- Gives a clamping screw its thread in the nose of a tiny plastic sensor case.
- Screw: M2 x 4 set screw, square to the case's axis and 2.1 mm behind its front end. Tightened to 0.05 to 0.1 N m, it pulls with 125 to 250 N for years, and is loosened when the sensor is moved.
- Case: 4 mm round; plastic is moulded round this part and needs about 0.5 mm of wall. The circuit's pocket begins 3.6 mm behind the front end.
- A magnetic sensor sits 3.1 mm behind the screw's axis, and this part must not disturb its field.
- 50,000 a year.

A steel barrel would bend the field beside the sensor more than the small steel screw does alone, and a thread in plastic would creep under a lasting pull. Brass C360 is not magnetic and cuts cleanly at this size.

The shape is a plain barrel along the case's axis, turned from bar, then drilled and tapped M2 across in a jig. Its diameter of 2.8 mm leaves 0.6 mm of plastic round it in the 4 mm case, and 0.4 mm of brass on each side of the thread.

At 3 mm long it has 0.5 mm of brass before and behind the thread. It reaches from 0.6 to 3.6 mm behind the case's front end, so it is covered in front and its rear end closes the pocket. The cross hole runs right through, because the screw has to come out below. Chamfers of 0.1 mm take the burrs off the ends.

CAD program (CadQuery, mm):

```python
"""Threaded insert. Its origin is its middle, and the thread runs along z."""

import cadquery as cq

SET_SCREW_D = 2
INSERT_D, INSERT_L, INSERT_EDGE = 2.8, 3, 0.1  # a brass barrel, tapped across and moulded into the nose


def insert_barrel():
    """The insert before it is drilled; its origin is its middle."""
    return (
        cq.Workplane("YZ")
        .circle(INSERT_D / 2)
        .extrude(INSERT_L / 2, both=True)
        .faces("<X or >X")
        .edges()
        .chamfer(INSERT_EDGE)
    )


screw_hole = cq.Workplane("XY").circle(SET_SCREW_D / 2).extrude(INSERT_D, both=True)

result = insert_barrel().cut(screw_hole)
```
